- What it does: carries the pictures that a small lamp throws on the walls of a child's bedroom.
- Datum: the flat face on which the clear cup stands, mouth down.
- Cup: inside radius 32.70 mm at the mouth and 32.19 mm at the closed end, 48.7 mm up.
- A second, loose picture disc, 0.3 mm thick and 32.09 mm in radius, lies between this part and the cup's end. This part must hold it up.
- The lamp is on the axis, level with the cup's mouth, and light should pass through pictures all round.
- Parents change it by hand, without tools or glue.
- Dry room, slight warmth from the lamp.
- 100,000 a year, in changing designs.

Changing designs call for something printed flat and cheap to cut, so this is a strip of clear PET sheet, blanked on a steel-rule die. A parent curls it into the cup, where its own spring holds it against the wall.

Curled, its outside radius is 32.24 mm, 0.05 mm over the cup's narrow end, so it seats there first. The ends should almost meet, so that the picture is nearly unbroken all round, but they must not butt. Where the strip's upper edge belongs, the cup leaves 201.34 mm round at the strip's mid-thickness. With a gap of only 0.4 degrees the strip would measure 201.40 mm and jam about 1 mm short of its place, even before any cutting tolerance. So the gap is 2.2 degrees and the strip is 200.4 mm long, which leaves about 0.9 mm between its ends at that edge.

The height is 48.3 mm: the cup's depth less the disc's 0.3 mm and 0.1 mm of play.

Thickness matters because the disc rests on the strip's upper edge. At 0.3 mm, the inner radius is 31.94 mm and the disc overlaps it by 0.15 mm. A 0.1 mm strip would have an inner radius of 32.14 mm, and the disc could fall through.

CAD program (OpenSCAD, mm):

```openscad
// Side film.

$fn = 360;

THIN = 1.3;
CUP_R = 34;
CUP_H = 50;
CUP_DRAFT = 0.6;
FILM_T = 0.3;
FILM_GAP = 2.2;  // in degrees, keeps the ends from butting in the cup
FILM_PLAY = 0.1;

FILM_H = CUP_H - THIN - FILM_T - FILM_PLAY;  // the top film lies loose on the strip's edge, and drops out after it
CUP_BORE = CUP_R - THIN - (CUP_H - THIN) * tan(CUP_DRAFT);
FILM_R = CUP_BORE + 0.05;  // the strip springs out against the cup's wall

module side_film() {
    rotate_extrude(angle = 360 - FILM_GAP)
        translate([FILM_R - FILM_T, 0])
            square([FILM_T, FILM_H]);
}

side_film();
```
